An upright plate in a satellite is located on the floor by two pins, 310 mm apart. A round dowel at one end fixes its place, with 0.01 mm of play each way. Your pin, at the other end, must only stop the plate from turning.

The distance between the holes scatters by ±0.09 mm from plate to floor. The holes are blind and can't be reamed together.

Measured from the joint:
- **Plate, above:** hole of 3.98 mm, 10 mm deep. The pin stays in it for good.
- **Floor, below:** hole of 4.02 mm, 12 mm deep, in 6061 aluminium. The plate is lowered with the pin into this hole.

The plate and what it carries weigh 8 kg. At 20 g, and with no help from screws, your pin takes half: 785 N, square to the line between the pins. Ten a year.

A round pin would take up only a few hundredths of the scatter. So the lower half is cut to a diamond: two lands 1 mm wide that bear square to the line between the pins, with flanks sloping away at 30°.

The lands measure 3.97 mm across. Along the line they allow (√(4.02² − 3.97² + 1²) − 1) / 2 = 0.09 mm each way. With the round dowel's 0.01 that makes 0.10, against the 0.09 needed. Lands at a full 4.00 would allow only 0.04.

The shank is 4.01 mm, pressed 10 mm into the plate's 3.98 hole. The head is also 10 mm long, so 785 N on a 1 mm land presses the floor with about 80 MPa, which 6061 bears.

Narrow lands must not wear, so the pin is 440C: turned with stock, its flanks milled, then hardened and ground. Both ends have a lead-in.

CAD program (CadQuery, mm):

```python
"""Diamond pin."""

import math
import cadquery as cq

LOCATOR_D = 4
LOCATOR_L = 20
DIAMOND_LAND, DIAMOND_UNDER, DIAMOND_FLANK = 1, 0.03, 30  # a diamond pin's head: width of its lands, how far under size, slope of its flanks
DIAMOND_OVER = 0.01  # its shank is so much over size, and grips as an m6 dowel does


def diamond_pin(d, length, head, grinding_stock):
    """The round shank is pressed in flush, with the two lands of the head along x, square to the line to the round dowel."""
    across, slope = d - DIAMOND_UNDER, math.tan(math.radians(DIAMOND_FLANK))
    ridge = (DIAMOND_LAND + slope * math.sqrt(across**2 - DIAMOND_LAND**2)) / 2
    shank_d, lead = d + DIAMOND_OVER + 2 * grinding_stock, d / 10 + grinding_stock
    head_d = shank_d if grinding_stock else across
    shank = cq.Workplane("XY").circle(shank_d / 2).extrude(length - head).faces(">Z").chamfer(lead)
    diamond = (
        cq.Workplane("XY")
        .polyline([(ridge / slope, 0), (0, ridge), (-ridge / slope, 0), (0, -ridge)])
        .close()
        .extrude(-head)
    )
    pin_head = cq.Workplane("XY").circle(head_d / 2).extrude(-head).faces("<Z").chamfer(lead).intersect(diamond)
    return shank.union(pin_head)


def make_diamond_pin(grinding_stock=0):
    return diamond_pin(LOCATOR_D, LOCATOR_L, LOCATOR_L / 2, grinding_stock)


result = make_diamond_pin()
```
